- Half of a shell round a robot's upper arm, which backs a soft sensing sleeve. 20 halves a year, preferably all alike.
- Datum: the arm's axis at the shell's middle; x sideways, y to the back, z up.
- Arm: a box of 59 mm in x and 60 mm in y, straight from z = −57 to 69. Its x faces are smooth. On its y faces screw heads stand 1.65 mm proud, within 21 mm of the midline.
- Leads up to 2.2 mm thick run down the back face, within 8 mm of the midline, and must not be pinched.
- A plastic cover, 64 mm wide and 84 mm high, keeps the sleeve off the leads and the rear lugs. It hangs on the screws of the lugs at y = 42.5, z = ±34, and its two rails, 24 mm long, rest on the back of the waist at x = ±28.
- The sleeve's air chambers cover about 128 mm of the arm's length. A person may push on it with 75 N.
- The shell must come off for work on the leads.

The shell needs a firm grip without holes in the arm. Two halves clamp on the smooth x faces: the inside is 59 mm wide, and a 0.8 mm split lets the screws draw them tight. Across y there is 0.5 mm of play, so only one pair of faces has to fit.

Inside, a relief 64 mm deep clears the screw heads by 0.35 mm. An 18 mm wide channel leaves 3.2 mm for the leads.

The shell is 94 mm long. It measures 67 × 74 mm at the waist and flares by 3 mm a side to its rounded ends. Large windows leave a lattice and save weight.

Lugs at y = ±42.5 carry M3 screws. Every lug has the same hexagonal pocket for a nut, so one half turned round makes the other. Printed in PA12 powder, lattice and pockets need no tool.

The model, in CadQuery:

```python
"""Upper shell half. One of two like halves that clamp on the core and back the sleeve."""

import math
import cadquery as cq

BOTH = (-1, 1)

M3_CLEAR = 3.4
LARGE_SIDE = 54
FACE_PLATE = 3
SIDE_PLATE = 2.5
CORE_WIDE, CORE_DEEP = LARGE_SIDE + 2 * SIDE_PLATE, LARGE_SIDE + 2 * FACE_PLATE
SHELL_LONG = 94
SHELL_WAIST = (67, 74)
SHELL_FLARE = 3
SHELL_ROUND = 4
SHELL_SPLIT = 0.8
SHELL_RELIEF, SHELL_PLAY = (44, 64), 0.5  # room for the screw heads, and play across the clamp
SHELL_CHANNEL = (18, 66.4)  # the leads run down the core under the shell, clear of the sleeve
SHELL_DIAMOND = (13, 34)
SHELL_END_WINDOW = [(6.5, 27), (15, 6), (27.5, 42.5), (4.5, 42.5)]
SHELL_EDGE_WINDOW = [(17.5, 0), (28, -27), (28, 27)]
SHELL_SIDE_WINDOWS = [[(-25, 42), (0, 5), (25, 42)], [(-25, -42), (0, -5), (25, -42)], [(4, 0), (30, -38), (30, 38)], [(-4, 0), (-30, 38), (-30, -38)]]
LUG, LUG_LONG, LUG_OUT, LUG_AT, LUG_SEAT, NUT_POCKET = 10, 9, 42.5, 34, 5.5, 5.8


def rounded(points, radius):
    return cq.Sketch().polygon([*points, points[0]]).vertices().fillet(radius)


def section(z, flare):
    wide, deep = (size + 2 * SHELL_FLARE * flare for size in SHELL_WAIST)
    face = cq.Face.makePlane(deep, wide, (0, 0, z))
    return face.fillet2D(SHELL_ROUND, face.Vertices()).outerWire()


half = SHELL_LONG / 2
lugs = [(j * LUG_OUT, k * LUG_AT) for j in BOTH for k in BOTH]
webs = [(j * (LUG_OUT - LUG / 2), k * LUG_AT) for j in BOTH for k in BOTH]

flares = [(-half, 1), (6 - half, 0.72), (14 - half, 0.3), (24 - half, 0.05), (0, 0), (half - 24, 0.05), (half - 14, 0.3), (half - 6, 0.72), (half, 1)]
part = cq.Workplane(obj=cq.Solid.makeLoft([section(z, flare) for z, flare in flares]))
part = part.newObject(part.edges("<Z").vals() + part.edges(">Z").vals()).fillet(1.8)

for room in ((CORE_WIDE, CORE_DEEP + SHELL_PLAY), SHELL_RELIEF, SHELL_CHANNEL):
    part = part.cut(cq.Workplane("XY").box(*room, SHELL_LONG + 2))

wide, high = SHELL_DIAMOND
for window in ([(wide, 0), (0, high), (-wide, 0), (0, -high)], SHELL_END_WINDOW, [(x, -z) for x, z in SHELL_END_WINDOW[::-1]], SHELL_EDGE_WINDOW):
    part = part.cut(cq.Workplane("XZ").placeSketch(rounded(window, 2.5)).extrude(CORE_DEEP, both=True))
for window in SHELL_SIDE_WINDOWS:
    part = part.cut(cq.Workplane("YZ").placeSketch(rounded(window, 1)).extrude(CORE_WIDE))

part = (
    part.union(cq.Workplane("YZ").pushPoints(lugs).circle(LUG / 2).extrude(LUG_LONG))
    .union(cq.Workplane("YZ").pushPoints(webs).rect(LUG - 2, LUG - 2).extrude(LUG_LONG / 2))
    .cut(cq.Workplane("YZ").pushPoints(lugs).circle(M3_CLEAR / 2).extrude(LUG_LONG))
    .cut(
        cq.Workplane("YZ")
        .workplane(offset=LUG_SEAT)
        .pushPoints(lugs)
        .polygon(6, NUT_POCKET / math.cos(math.pi / 6))
        .extrude(LUG_LONG - LUG_SEAT)
    )
)

other_half = cq.Workplane("YZ").workplane(offset=SHELL_SPLIT / 2).rect(2 * SHELL_LONG, 2 * SHELL_LONG).extrude(-SHELL_LONG)
result = part.cut(other_half)
```
